Toy ladles, skimmers and turners hang on pegs by their handles. One handle is to fit all three heads.

- The peg's head is 14 mm across. Behind it the neck is 10 mm across, and the handle should rest there.
- Each utensil head has a flat steel tab, 10 mm wide and 8 mm long, to which the handle is joined for good.
- The peg's axis is 254 mm above the worktop, and the longest head reaches 52 mm below its tab.
- Neighbouring pegs are 56 mm apart.
- A child may pull on a hanging utensil with 90 N.
- No free ends or sharp edges. It gets wet and is chewed.
- Three to a kitchen, 60,000 a year.

One bent wire does the whole job: it makes the eye and the grip, and both its ends finish on the tab, so none is left free. Cut square, though, the ends would have sharp rims up to 2 mm proud of the tab, where a child can chew them. Both rims are therefore rounded to a 0.5 mm radius before the wire is welded. The wire is 2 mm stainless 304, shaped on a CNC bender and spot welded to the tab.

The eye has a centreline radius of 9 mm, so it is 16 mm wide inside and passes the 14 mm peg head with 1 mm at each side. The legs run down parallel and then close in until they are 4 mm apart between centres. There they are 6 mm wide over all and lie well within the 10 mm tab, over its full 8 mm length, and touch it along all but the rounded last 0.5 mm. The bends have 9 and 10 mm radii, easy for this wire.

The handle is 127 mm long, so the longest utensil hangs well above the worktop. A 90 N pull puts about 14 MPa on the two legs, but bends the eye too, which needs a test.

The part in FreeCAD (millimetres):

```python
"""Utensil handle."""

import math

import FreeCAD as App
import Part
from FreeCAD import Vector

WIRE = 2
EYE_R = 9
WIRE_L = 126
END_R = 0.5  # on the rims of both ends, which a child can chew


def utensil_loop():
    """Drawn about the middle of its eye."""
    bend = math.atan2(EYE_R - 2, 85 - 62)
    t = 10 * math.tan(bend / 2)  # from a corner to the ends of its radius 10 arc
    dx, dy = t * math.sin(bend), t * math.cos(bend)
    # from the straight end of an arc to its middle
    mx, my = 10 * (1 - math.cos(bend / 2)), 10 * math.sin(bend / 2)

    def side(s):
        end = Vector(s * 2, EYE_R - WIRE_L, 0)
        a = Vector(s * 2, -85 - t, 0)
        ab = Vector(s * (2 + mx), -85 - t + my, 0)
        b = Vector(s * (2 + dx), -85 + dy, 0)
        c = Vector(s * (EYE_R - dx), -62 - dy, 0)
        cd = Vector(s * (EYE_R - mx), -62 + t - my, 0)
        d = Vector(s * EYE_R, -62 + t, 0)
        eye = Vector(s * EYE_R, 0, 0)
        if s > 0:
            return [
                Part.LineSegment(end, a),
                Part.Arc(a, ab, b),
                Part.LineSegment(b, c),
                Part.Arc(c, cd, d),
                Part.LineSegment(d, eye),
            ]
        return [
            Part.LineSegment(eye, d),
            Part.Arc(d, cd, c),
            Part.LineSegment(c, b),
            Part.Arc(b, ab, a),
            Part.LineSegment(a, end),
        ]

    eye_arc = Part.Arc(Vector(EYE_R, 0, 0), Vector(0, EYE_R, 0), Vector(-EYE_R, 0, 0))
    return Part.Wire([g.toShape() for g in side(1) + [eye_arc] + side(-1)])


path, d = utensil_loop(), WIRE

profile = Part.Wire(
    [Part.makeCircle(d / 2, Vector(2, EYE_R - WIRE_L, 0), Vector(0, 1, 0))]
)
handle = path.makePipeShell([profile], True, False)

# the two ends
rims = [e for f in handle.Faces if isinstance(f.Surface, Part.Plane) for e in f.Edges]
result = handle.makeFillet(END_R, rims)

Part.show(result)
```
